Needed 300 times a year, this is the roof of a small quadcopter and the deck for its battery. It rests on 5 mm standoffs, tapped M3, at (±14.2, -54.6), (±9.6, ±25) and (±6.6, 69.4) mm from the frame's centre, nose toward -y; a 20 mm wide camera swings through it ahead of y = -54 between the two sides of a soft mount that holds its front ends, and an antenna tube rises on the middle line behind y = 73. An 80 mm battery lies over the middle standoffs with nothing more than 0.5 mm proud beneath it, held by a strap up to 20 mm wide that must not creep off toward either end, and presses with up to 30 N; the plate must be light, and carbon-fibre sheet is not available.

The worst load is 30 N midway between the middle standoffs, 50 mm apart: 30 x 50/4 = 375 N mm. I choose 2 mm phenolic laminate, drilled, countersunk and routed. Eight pairs of slanted slots lighten it, and the weakest section through them keeps about 12 mm of material, or 8 mm³. That is 47 MPa, against roughly 100 for the laminate.

The four middle holes are countersunk for M3 heads, which then stand only 0.2 mm proud under the battery. The nose and tail holes stay plain, since the battery doesn't reach them.

Beside each middle standoff a lug reaches out to 14.7 mm. Between the lugs the plate is about 24 mm wide for some 35 mm, so the strap has room but can't slide past them. The nose forks into two prongs just over 20 mm apart for the camera, and the tail is notched to y = 70.8 to clear the antenna tube.

The part in build123d (millimetres):

```python
"""Top plate."""

from build123d import *

PLATE_T = 2
NOSE_POST = (14.2, -54.6)
MID_POST = (9.6, 25)
TAIL_POST = (6.6, 69.4)
M3_CLEAR = 3.2
HEAD_D = 6
NOSE_LUG = [(20, -56.3, 2, 0), (17.3, -49.8, 1.5, 0)]
TAIL_FORK = [(11, 67, 6, -16), (6.3, 76.5, 1, 0), (1.8, 70.8, 2.5, 0)]
NOSE_BOW, NOSE_CORNER, NOSE_R = 32, (10.4, -52.4), 1.5  # the bay between the prongs, in which a 20 mm camera swings
LUG_X, LUG_R = 14.7, 1.5
TOP_SIDE = [
    (*NOSE_CORNER, NOSE_R, -22), (16, -70.5, 0.5, -14), (18.8, -60.3, 2, 0), *NOSE_LUG, (15.3, -48.3, 2, 55),
    (12.6, -32.3, LUG_R, 0), (LUG_X, -29.6, LUG_R, 0), (LUG_X, -21, LUG_R, 0), (12.3, -18, LUG_R, 0),
    (12, 17.4, LUG_R, 0), (LUG_X, 20.7, LUG_R, 0), (LUG_X, 29.3, LUG_R, 0), (11.6, 32.7, LUG_R, 0), *TAIL_FORK]
CHEVRON_Y0, CHEVRON_PITCH, CHEVRON_ROWS = -42.5, 10, (0, 2, 3, 4, 5, 7, 8, 9)
CHEVRON_W, CHEVRON_IN, CHEVRON_OUT, CHEVRON_TAPER, CHEVRON_R = 6.8, 2, 9.2, 0.27, 0.8  # taper: mm a row
NUT_LAND_R = 3.7  # without effect here: this plate's slots have no nuts to keep clear of


def pair(x, y):
    return [(-x, y), (x, y)]


def four(x, y):
    return pair(x, -y) + pair(x, y)


END_POSTS = pair(*NOSE_POST) + pair(*TAIL_POST)
MID_POSTS = four(*MID_POST)


def outline(corners, plane=Plane.XY):
    """A sketch bounded by lines and arcs through the corners."""
    with BuildSketch(plane) as sketch:
        with BuildLine():
            for (x, y, _, bow), (x2, y2, *_) in zip(corners, corners[1:] + corners[:1]):
                if bow:
                    RadiusArc((x, y), (x2, y2), bow)
                else:
                    Line((x, y), (x2, y2))
        make_face()
        for x, y, radius, _ in corners:
            if radius:
                fillet(sketch.vertices().sort_by_distance((x, y))[0], radius)
    return sketch.sketch


def both_sides(side, first_bow=0):
    """The corners of one half and of its mirror image; first_bow closes the outline at its start."""
    bows = [first_bow, *(corner[3] for corner in side[:-1])]
    return side + [(-x, y, radius, bow) for (x, y, radius, _), bow in zip(side, bows)][::-1]


def chevrons(clear_of=()):
    """The pairs of slanted slots down the middle of the plate."""
    with BuildSketch() as slots:
        for row in CHEVRON_ROWS:
            y, out = CHEVRON_Y0 + row * CHEVRON_PITCH, CHEVRON_OUT - row * CHEVRON_TAPER
            y_out = y + out - CHEVRON_IN
            Polygon((CHEVRON_IN, y), (out, y_out), (out, y_out + CHEVRON_W), (CHEVRON_IN, y + CHEVRON_W), align=None)
        if clear_of:
            with Locations(*clear_of):
                Circle(NUT_LAND_R, mode=Mode.SUBTRACT)
        fillet(slots.vertices(), CHEVRON_R)
        mirror(about=Plane.YZ)
    return slots.sketch


with BuildPart() as plate:
    extrude(outline(both_sides(TOP_SIDE, NOSE_BOW)), PLATE_T)
    extrude(chevrons(), PLATE_T, mode=Mode.SUBTRACT)
    with Locations(*END_POSTS):
        Hole(M3_CLEAR / 2)
    with Locations(*[(x, y, PLATE_T) for x, y in MID_POSTS]):  # under the battery only the heads' rims stand proud
        CounterSinkHole(M3_CLEAR / 2, HEAD_D / 2, counter_sink_angle=90)

result = plate.part
```
